- Carries a toy's motor, gears, four leg cranks, rear axle and steering pin.
- Datum: x rearward, z above the floor, w leftward from the gears' mid-plane. A cover closes the right side at w = -2.3.
- Crank journals, 9.4 mm, at x = -13, 0, 13, 26, z = 21.5; their gears are 4.2 wide.
- Fixed pins, 2 x 8 mm, at (-6.5, 29.1), (6.5, 29.1), (19.5, 29.1), (29.2, 12), (42.2, 15.5), (60.2, 16.5); gears 3.2 wide.
- Turning 2 mm shafts: clutch (65.1, 27.4), parts 16 mm across, reaching w = 12.8; axle (74, 12), wheel from w = 18.5, 25 N.
- Motor: 20.1 mm round, 15.1 over side flats, 25 long; axis along x at w = 5.3, z = 37.4; front at x = 54.6. Its worm, 6 mm across, drives the clutch from above and ends at x = 69.6. Both ends have a 6.1 mm boss; the terminals stand at the rear, 6.6 above and below the axis.
- Upright 2 mm steering pin at x = -7, w = 7; tip at z = 15.6, pushing up 42 N. The hub of its steering arm ends at z = 13.3.
- Body posts at x = 19.5 and 79.8, w = 10, tops at z = 14.2.
- 100,000 a year.

All shafts but the motor's and the steering pin's are parallel, so one tray can hold every centre distance. It is injection moulded in ABS with 1.5 mm walls and opens toward the cover, from which all the gears drop in. The steering pin's bore needs a side core.

- The tray is shallow round the flat gears, with its floor at w = 2.3. It reaches w = 13 round motor and clutch, where the motor's flats keep it from turning.
- Pads 0.5 mm high round the pins and axle keep the flat gears off the floor.
- The fixed pins sit in blind holes, so the cover shuts them in.
- A sleeve carries the axle out to w = 17.8, close to the wheel, and bears only over its last 3 mm. A foot screwed to the body braces it to w = 12.6. The bearing's middle stands 3.7 mm beyond that, so the sleeve sees 25 × 3.7/10 = 9 MPa.
- A block at the front closes over the steering pin's tip and takes its thrust.

The part in CadQuery (millimetres):

```python
"""Gear case. The origin is the datum's, but here y points up (the datum's z) and z leftward (its w).
In the names of sizes, _Y stands for w and _Z for the height above the floor; STEER_AT holds x and -w."""

from math import acos, atan2, cos, degrees, dist, radians, sin, tan
import cadquery as cq

DRAFT = 0.7  # ribs, posts and bores
SHUT_OFF = 3.5  # lean of a window's edge, where the mould's halves shut on each other
SMALL_SCREW = (2.3, 8, 1.8, 2.6, 4.8)
HIPS = [(-15.5, 22, (-37, -30), 5.1), (-1, 26.5, (-14, -14), 5.3), (14, 26.5, (14, 14), 5.3), (28.5, 22, (30, 30), 5.1)]
HIP_MID = (HIPS[0][0] + HIPS[3][0]) / 2
MODULE = 0.5
PIN = 2
PIN_BORE = 2.15
CRANK_TEETH, IDLER_TEETH, TRANSFER_TEETH, PINION_TEETH, WHEEL_TEETH, PINION_SHIFT = 22, 18, 36, 11, 30, 0.4
CRANK_PITCH = 13
CRANK_Z = 21.5
CRANK_D = 9.4
CRANK_ANGLE = 250  # where the hole in the first crank's left end stands
AXLE = (74, 12)
THRUST_D, THRUST_H = 4, 0.5  # pads on case and cover, which keep the flat gears and their gate marks off the walls
GEAR_PIN_L = 8
WORM_D = 5
WORM_Y = 5.3


def apart(a, b):
    """Centre distance of two spur gears."""
    return MODULE * (a + b) / 2


def toward(centre, distance, angle):
    return centre[0] + distance * cos(radians(angle)), centre[1] + distance * sin(radians(angle))


def bearing(a, b):
    return degrees(atan2(b[1] - a[1], b[0] - a[0]))


def between(a, ra, b, rb, side):
    """The centre that lies ra from a and rb from b, to the left (1) or right (-1) of the line from a to b."""
    d = dist(a, b)
    return toward(a, ra, bearing(a, b) + side * degrees(acos((ra * ra + d * d - rb * rb) / (2 * ra * d))))


CRANKS = [(HIP_MID + (k - 1.5) * CRANK_PITCH, CRANK_Z) for k in range(4)]
TRANSFERS = [toward(AXLE, apart(CRANK_TEETH, TRANSFER_TEETH), 162)]
TRANSFERS.append(toward(TRANSFERS[0], apart(TRANSFER_TEETH, TRANSFER_TEETH), 183))
IDLERS = [between(a, apart(CRANK_TEETH, IDLER_TEETH), b, apart(CRANK_TEETH, IDLER_TEETH), 1) for a, b in zip(CRANKS, CRANKS[1:])]
IDLERS.append(between(CRANKS[3], apart(CRANK_TEETH, IDLER_TEETH), TRANSFERS[1], apart(IDLER_TEETH, TRANSFER_TEETH), -1))
CLUSTER = toward(TRANSFERS[0], apart(TRANSFER_TEETH, PINION_TEETH) + PINION_SHIFT * MODULE, 66)
MOTOR = (CLUSTER[0] - 10.5, CLUSTER[1] + (MODULE * WHEEL_TEETH + WORM_D) / 2)  # the can's front
MOTOR_D = 20.1
MOTOR_L = 25
MOTOR_BOSS = 6.1
MOTOR_TAB = 6.6
BOX_IN, BOX_OUT, BOX_DEEP, BOX_WALL, BOX_SLEEVE, SLEEVE_D = 2.3, 3.8, 13, 1.5, 17.8, 4.8
BOX_ROOM = [(-19.6, 19), (-15.5, 14.9), (21.5, 14.9), (24.5, 5.7), (77, 5.7), (80.6, 9), (80.6, 17), (74, 23), (74, 41.5), (54.8, 41.5), (54.8, 47.7), (29.3, 47.7), (29.3, 34.8), (-10.5, 34.8), (-19.6, 24.5)]
BOX_FLAT = BOX_ROOM[:7] + [(68, 28.5), (68, BOX_ROOM[-2][1])] + BOX_ROOM[-2:]  # the part of it round the spur gears, which runs out in the deep pockets
CLUTCH_ROOM, WORM_ROOM = 8.8, 3.9  # from their axes to the walls
BOX_FILLET, BOX_FLAT_FILLET = 0.75, 0.5  # inside corners; smaller round the spur gears, whose teeth run close
BOX_SCREWS = [(-16.4, 32.6), (12, 12), (76.8, 24.4), (60, 44.4)]
BOX_EARS, BOX_EAR_Y, BOX_EAR_Z, BOX_EAR_T = (19.5, 79.8), 10, 14.2, 3
STEER_AT = (-7, -7)
STEER_PIN_Z, STEER_PIN_L, STEER_HUB = 4.1, 11.5, (6.6, 13.3)  # foot and length of the kingpin; the arm's hub, from and to


def inset(points, by):
    """The closed outline moved inward."""
    turn = 1 if sum(a[0] * b[1] - a[1] * b[0] for a, b in zip(points, points[1:] + points[:1])) > 0 else -1
    moved = []
    for a, p, b in zip(points[-1:] + points[:-1], points, points[1:] + points[:1]):
        u = (cq.Vector(*p) - cq.Vector(*a)).normalized()
        v = (cq.Vector(*b) - cq.Vector(*p)).normalized()
        way = (u + v) * (turn * by / (1 + u.dot(v)))
        moved.append((p[0] - way.y, p[1] + way.x))
    return moved


def hull(low, high):
    """The solid with flat faces between two like polygons."""
    sides = [[low[k - 1], low[k], high[k], high[k - 1]] for k in range(len(low))]
    faces = [cq.Face.makeFromWires(cq.Wire.makePolygon(corners, close=True)) for corners in (low, high, *sides)]
    return cq.Solid.makeSolid(cq.Shell.makeShell(faces))


def drafted(points, z0, z1, angle=DRAFT):
    """A prism that has the outline at z0 and narrows toward z1."""
    ends = (points, z0), (inset(points, abs(z1 - z0) * tan(radians(angle))), z1)
    return hull(*([cq.Vector(*q, z) for q in p] for p, z in ends))


def slab(x0, x1, y0, y1, z0, z1, angle=DRAFT):
    return drafted([(x0, y0), (x1, y0), (x1, y1), (x0, y1)], z0, z1, angle)


def rod(a, b, d, end_d=None):
    a, b = cq.Vector(*a), cq.Vector(*b)
    way, length = (b - a).normalized(), (b - a).Length
    if end_d in (None, d):
        return cq.Solid.makeCylinder(d / 2, length, a, way)
    return cq.Solid.makeCone(d / 2, end_d / 2, length, a, way)


def post(x, y, tip, root, d, angle=DRAFT):
    """An upright boss or core pin, d across at its tip and thicker toward its root."""
    return rod((x, y, tip), (x, y, root), d, d + 2 * abs(root - tip) * tan(radians(angle)))


def pilot(x, y, mouth, floor, screw):
    """The hole for a thread-forming screw, with its lead-in."""
    d, down = screw[2] + 0.06, 0.5 if floor > mouth else -0.5
    hole = rod((x, y, mouth), (x, y, floor), d, d - 0.02 * abs(floor - mouth))
    return hole.fuse(rod((x, y, mouth), (x, y, mouth + down), d + 0.5, d - 0.1))


def bearing_hole(x, y, mouth, floor, d):
    """An upright bore for a journal, with its lead-in."""
    lead = 0.3 if floor > mouth else -0.3
    return post(x, y, floor, mouth, d, 0.5).fuse(rod((x, y, mouth), (x, y, mouth + lead), d + 0.7, d))


def eased(solid, radius, rim):
    """The solid with every edge rounded but those of its flat face at height rim."""
    return solid.fillet(radius, [edge for edge in solid.Edges() if abs(edge.positionAt(0.5).z - rim) > 0.01 and not smooth_at(solid, edge)])


def smooth_at(solid, edge):
    middle = edge.positionAt(0.5)
    normals = [face.normalAt(middle) for face in solid.Faces() if any(edge.isSame(other) for other in face.Edges())]
    return degrees(normals[0].getAngle(normals[-1])) < 1


def blended(a, b, radius):
    """Two solids as one, with a fillet where they meet."""
    both, skins = a.fuse(b).clean().Solids()[0], (a.Shells()[0], b.Shells()[0])
    seam = []
    for edge in both.Edges():
        middle = cq.Vertex.makeVertex(*edge.positionAt(0.5).toTuple())
        if all(shell.distance(middle) < 0.001 for shell in skins) and not smooth_at(both, edge):
            seam.append(edge)
    return both.fillet(radius, seam)


BOX_PINS = IDLERS + TRANSFERS


def box_pockets(out=0):
    """The gearbox's inside before it is rounded: flat round the spur gears, deep round the motor, and round worm and clutch."""
    (x, z), (u, v), r = MOTOR, CLUSTER, CLUTCH_ROOM + out
    flat = drafted(inset(BOX_FLAT, -out), -BOX_IN, BOX_IN + out * (BOX_OUT - BOX_IN) / BOX_WALL, 0.6)
    motor = slab(x - MOTOR_L - 0.2 - out, x + 0.2 + out, z - MOTOR_D / 2 - 0.2 - out, z + MOTOR_D / 2 + 0.2 + out, -BOX_IN, BOX_DEEP + out, 0.6)
    clutch = (
        cq.Workplane("XY", origin=(0, 0, -BOX_IN))
        .moveTo(u - r, v)
        .threePointArc((u, v - r), (u + r, v))
        .lineTo(u + r, z + WORM_ROOM + out)
        .lineTo(u - r, z + WORM_ROOM + out)
        .close()
        .extrude(BOX_IN + BOX_DEEP + out, taper=0.6)
    )
    return [flat, motor, clutch.solids().val()]


def box_room():
    return [eased(pocket, radius, -BOX_IN) for pocket, radius in zip(box_pockets(), (BOX_FLAT_FILLET, BOX_FILLET, BOX_FILLET))]


def box_body():
    flat, motor, clutch = box_pockets(BOX_WALL)
    deep = motor.fuse(clutch).clean().Solids()[0]
    return blended(eased(flat, BOX_FLAT_FILLET + BOX_WALL, -BOX_IN), eased(deep, BOX_FILLET + BOX_WALL, -BOX_IN), BOX_FILLET)


def motor_slots():
    """The motor's shaft and its terminals slide in here."""
    x, z = MOTOR
    return [slab(x - 1, x + 3, z - MOTOR_BOSS / 2 - 0.2, z + MOTOR_BOSS / 2 + 0.2, -BOX_IN, WORM_Y + MOTOR_BOSS / 2 + 0.1, 0.6),
            slab(x - MOTOR_L - 4, x - MOTOR_L + 1, z - MOTOR_TAB - 1.4, z + MOTOR_TAB + 1.4, -BOX_IN, WORM_Y + MOTOR_BOSS / 2 + 0.3, SHUT_OFF)]


def sleeve_relief():
    """The axle bears only at the sleeve's end."""
    return post(*AXLE, BOX_SLEEVE - 3, BOX_IN - THRUST_H - 0.1, PIN_BORE + 0.25)


def pin_bosses():
    return [post(x, y, GEAR_PIN_L / 2 + 1.2, BOX_IN, 4.4) for x, y in BOX_PINS]


def thrust_pads():
    return [post(x, y, BOX_IN - THRUST_H, BOX_IN + 0.2, THRUST_D, 10) for x, y in BOX_PINS + [AXLE]]


def pin_seats():
    """Blind holes; each gear pin is shut in between case and cover."""
    return [rod((x, y, BOX_IN - THRUST_H), (x, y, GEAR_PIN_L / 2 + 0.1), PIN + 0.04) for x, y in BOX_PINS]


def box_ears():
    """Slotted feet, which reach out along z; the rear one also braces the axle's sleeve, and runs down to the rim."""
    ears, reach = [], (BOX_IN + 0.3, BOX_EAR_Y + 2.6)
    for x, front in zip(BOX_EARS, (BOX_EARS[0] - 3.2, AXLE[0] - 1)):
        ear = slab(front, x + 3.2, BOX_EAR_Z - 0.05, BOX_EAR_Z + BOX_EAR_T + 0.05, *reach, 0.5)
        ears.append(ear.cut(slab(x - 1.3, x + 1.3, BOX_EAR_Z - 1, BOX_EAR_Z + BOX_EAR_T + 1, BOX_EAR_Y + 3, BOX_EAR_Y - 1.3, 0.5)))
    ears.append(slab(BOX_EARS[1], BOX_EARS[1] + 3.2, BOX_EAR_Z - 0.05, BOX_EAR_Z + BOX_EAR_T + 0.05, reach[0], -BOX_IN, -0.5))
    return ears + [slab(AXLE[0] - 1, AXLE[0] + 1, AXLE[1] + 1.6, BOX_EAR_Z + 1, *reach, 0.5)]


def timing_marks():
    """Pips at which the cranks' holes point when they are put in."""
    spots = [toward(centre, CRANK_D / 2 + 1.2, CRANK_ANGLE + 180 * k) for k, centre in enumerate(CRANKS)]
    return [post(x, y, BOX_OUT + 0.4, BOX_OUT - 0.2, 1.2) for x, y in spots]


KINGPIN = cq.Plane(origin=(STEER_AT[0], 0, -STEER_AT[1]), normal=(0, 1, 0))  # the kingpin's axis in the gear case

case = box_body()
case = case.fuse(*[post(x, y, 5, -BOX_IN, 4.8) for x, y in BOX_SCREWS], post(*AXLE, BOX_SLEEVE, BOX_IN, SLEEVE_D), *box_ears()).clean()
case = case.fuse(*pin_bosses(), *timing_marks()).clean()
case = case.fuse(slab(STEER_AT[0] - 2.8, STEER_AT[0] + 2.8, STEER_HUB[1] + 0.3, STEER_HUB[1] + 3.7, BOX_IN - 0.5, 2.8 - STEER_AT[1], 0.5)).clean()  # the kingpin's upper bearing; the pin's end carries the head's weight
case = case.cut(bearing_hole(0, 0, STEER_HUB[1] + 0.3, STEER_PIN_Z + STEER_PIN_L, PIN + 0.1).moved(KINGPIN.location)).clean()
case = case.cut(*box_room(), *motor_slots()).clean()
case = case.fuse(*thrust_pads()).clean()
case = case.cut(*pin_seats(), sleeve_relief()).clean()
case = case.cut(*[pilot(x, y, -BOX_IN, 5.1, SMALL_SCREW) for x, y in BOX_SCREWS]).clean()

result = (
    cq.Workplane(obj=case)
    .pushPoints(CRANKS)
    .circle((CRANK_D + 0.2) / 2)
    .cutBlind(20)
    .pushPoints([CLUSTER, AXLE])
    .circle(PIN_BORE / 2)
    .cutBlind(20)
)
```
